Cover for the upper front of a walking-assist robot, behind which a laser scanner looks out. Datum: floor, middle line, y ahead.

- Rear edge in the plane y = -65, lower edge at z = 375, with 1.5 mm gaps to the neighbouring covers.
- Scanner: hood 94 mm across at (0, 206), top at z = 577. It sweeps 180 degrees ahead, in a band centred on z = 541, and needs about 40 mm of height.
- A neck cover fills the top above z = 803: 314 mm wide, forward to y = 90, front corners of 60 mm radius, 1.5 mm gap.
- Brackets take M5 countersunk screws at x = ±100, z = 471, where their faces lean 9 degrees, and at x = ±293, z = 659, upright. Each screw goes into a rubber nut in the bracket, whose 5 mm flange lies between bracket and cover and is squeezed by 0.5 mm.
- Keep behind y = 340. No user load.
- Removed straight ahead for service.
- Five a year.

I form this cover in ABS and trim it on a router: at five a year one mould pays, and a moulding tool doesn't. The wall is 7 mm. The sides draw in by 4 degrees toward the front, which frees the part from its mould and lets it come off the robot straight ahead.

The scanner sets the main opening. At the ends of its sweep the beam runs sideways at y = 206 and leaves the shell near x = ±207. A slot 460 x 44 mm with round ends keeps its full height out to ±208, so the whole half circle is clear.

The top is cut away round the neck cover with an even 1.5 mm gap. The four screw holes are countersunk square to their brackets, 12 mm across, so the heads lie flush. The lower pair leans with the wall; an upright countersink there would leave one side of the head proud.

CAD program (CadQuery, mm):

```python
"""Front body."""

import functools
import math
import cadquery as cq

CLEAR = {3: 3.4, 4: 4.5, 5: 5.5, 6: 6.6, 8: 9.0}
SIDES = (1, -1)
DECK_T = (10, 8, 8, 8, 8)
POST_SHORT = 137
POST_LONG = 181
BASE_UNDER = 125
DECK_TOP = [BASE_UNDER + sum(DECK_T[:k + 1]) + sum((POST_SHORT, POST_SHORT, POST_LONG, POST_LONG)[:k]) for k in range(5)]
WALL = 7
PART_Y = -65  # seam between the front and the rear covers
RUN_OUT = 9  # the form goes on past the seam and is trimmed there
DRAFT = 4
WAIST_Z = 375
BODY_ROWS = [
    (0, 331, 386, 4.6),
    (55, 337, 388, 4.6),
    (112, 348, 388, 4.0),
    (146, 358, 387, 3.5),
    (166, 363, 386, 3.2),
    (206, 369, 384, 2.8),
    (284, 367, 379, 2.5),
    (375, 354, 373, 2.4),
    (468, 329, 365, 2.4),
    (570, 314, 348, 2.4),
    (680, 312, 300, 2.6),
    (775, 309, 245, 2.8),
    (834, 296, 209, 2.8),
    (860, 260, 115, 2.7),
    (864, 210, 4, 2.6)]
SEAM = 1.5
SCAN_SLOT_L, SCAN_SLOT_H, SCAN_Z = 460, 44, 541
CROWN_W = 314
CROWN_DEEP = 155
CROWN_R = 60
SINK_M5 = 12  # countersink for ISO 10642
BRACKET_T = 3
BRACKET_EYE = 45
BRACKET_LEAN = 9  # where the cover slopes the leg is bent that much further, so that the nut's flange and the screw's head lie flat
BUFFER_T = 5
BUFFER_SQUEEZE = 0.5
COVER_SCREWS = [(s * x, deck, lean) for x, deck, lean in ((100, 2, BRACKET_LEAN), (293, 3, 0)) for s in SIDES]


def blend(rows, t):
    """The smooth curve that the rows guide, from the first (t = 0) to the last (t = 1)."""
    last = len(rows) - 1
    k = min(int(t * last), last - 1)
    s = t * last - k
    ends = [[2 * a - b for a, b in zip(rows[i], rows[j])] for i, j in ((0, 1), (-1, -2))]
    near = [ends[0], *rows, ends[1]][k:k + 4]
    weights = ((1 - s) ** 3, 3 * s ** 3 - 6 * s * s + 4, -3 * s ** 3 + 3 * s * s + 3 * s + 1, s ** 3)
    return [sum(w * v for w, v in zip(weights, column)) / 6 for column in zip(*near)]


@functools.cache
def plan(v):
    """Height and guide points (x, depth) of one level section of the front."""
    z, half, nose, full = blend(BODY_ROWS, v)
    lean = math.tan(math.radians(DRAFT))
    parts = [(math.sin(k * math.pi / 14) ** (2 / full) + math.sin(k * math.pi / 14)) / 2 for k in range(7)]
    guides = [((half - lean * nose * p) * (1 - p ** full) ** (1 / full), nose * p) for p in parts] + [(0, nose)]
    return z, guides + [(-x, depth) for x, depth in guides[-2::-1]]


def skin_point(u, v):
    z, guides = plan(min(max(v, 0), 1))
    x, depth = blend(guides, min(max(u, 0), 1))
    return cq.Vector(x, PART_Y + depth - RUN_OUT, z)


def skin_normal(u, v, step=1e-4):
    along = skin_point(u + step, v) - skin_point(u - step, v)
    rising = skin_point(u, v + step) - skin_point(u, v - step)
    return along.cross(rising).normalized()


def where(rising, value):
    """The t between 0 and 1 at which a rising function has that value."""
    low, high = 0, 1
    for _ in range(30):
        low, high = ((low + high) / 2, high) if rising((low + high) / 2) < value else (low, (low + high) / 2)
    return low


@functools.cache
def skin(depth):
    """The front half of the body as one solid, lying that deep under the outside."""
    across, levels, sections = 28, 70, []
    for j in range(levels + 1):
        spots = [(i / across, j / levels) for i in range(across + 1)]
        points = [skin_point(*s) - (skin_normal(*s) if j < levels else cq.Vector(0, 0, 1)) * depth for s in spots]
        points = [cq.Vector(p.x, p.y if 0 < i < across else PART_Y - RUN_OUT, p.z if j else 0) for i, p in enumerate(points)]
        sections.append(cq.Wire.assembleEdges([
            cq.Edge.makeSpline(points, parameters=list(range(across + 1))),
            cq.Edge.makeLine(points[-1], points[0])]))
    return cq.Workplane(obj=cq.Solid.makeLoft(sections))


def band(low, high, half_width=450):
    """The cover's wall between two heights, from the seam outward."""
    room = (
        cq.Workplane("XY", origin=(0, PART_Y + SEAM / 2, low))
        .box(2 * half_width, 500, high - low, centered=(True, False, False))
    )
    return skin(0).intersect(room).cut(skin(WALL))


def screw_head(lean):
    """How high the screw meets the cover's outside, seen from its bracket."""
    middle, angle = BRACKET_T / 2, math.radians(lean)
    out = BRACKET_T / 2 + BUFFER_T - BUFFER_SQUEEZE + WALL
    return middle + out * math.sin(angle) + (BRACKET_EYE - middle) * math.cos(angle)


def screw_seat(x, deck, lean):
    """Where a cover screw's countersink lies; its z points out, square to the bracket's leg."""
    v = where(lambda t: plan(t)[0], DECK_TOP[deck] + screw_head(lean))
    u = where(lambda t: -skin_point(t, v).x, -x)
    normal = skin_normal(u, v)
    level = cq.Vector(normal.x, normal.y, 0).normalized()
    return cq.Plane(
        origin=skin_point(u, v),
        xDir=cq.Vector(0, 0, 1).cross(level),
        normal=level + cq.Vector(0, 0, math.tan(math.radians(lean))),
    )


def countersinks(wall):
    """What the cover's M5 countersunk screws take out of its wall."""
    hole, mouth = CLEAR[5] / 2, SINK_M5 / 2
    room = (
        cq.Workplane("XZ")
        .polyline([(0, -2 * WALL), (hole, -2 * WALL), (hole, hole - mouth), (mouth + 2, 2), (0, 2)])
        .close()
        .revolve(360, (0, 0, 0), (0, 1, 0))
        .val()
    )
    around = cq.Workplane("XY").cylinder(6 * WALL, SINK_M5).val()
    seats = [screw_seat(*screw).location for screw in COVER_SCREWS]
    return cq.Workplane("XY").newObject([
        wall.intersect(cq.Workplane(obj=around.moved(seat)))
        .intersect(cq.Workplane(obj=room.moved(seat)))
        .val()
        for seat in seats
    ])


def crown(grow=0.0):
    """The room for the neck cover, above the top deck; it runs on past the seam."""
    return (
        cq.Workplane("XY", origin=(0, PART_Y - CROWN_R, DECK_TOP[4]))
        .box(CROWN_W + 2 * grow, CROWN_DEEP + CROWN_R + grow, 100, centered=(True, False, False))
        .edges("|Z and >Y")
        .fillet(CROWN_R + grow)
    )


body = band(WAIST_Z + SEAM / 2, 900)
body = body.cut(countersinks(body))

# the scanner looks through here, over 180 degrees
scan_slot = cq.Workplane("XZ", origin=(0, 0, SCAN_Z)).slot2D(SCAN_SLOT_L, SCAN_SLOT_H).extrude(-300)

result = body.cut(scan_slot).cut(crown(SEAM))
```
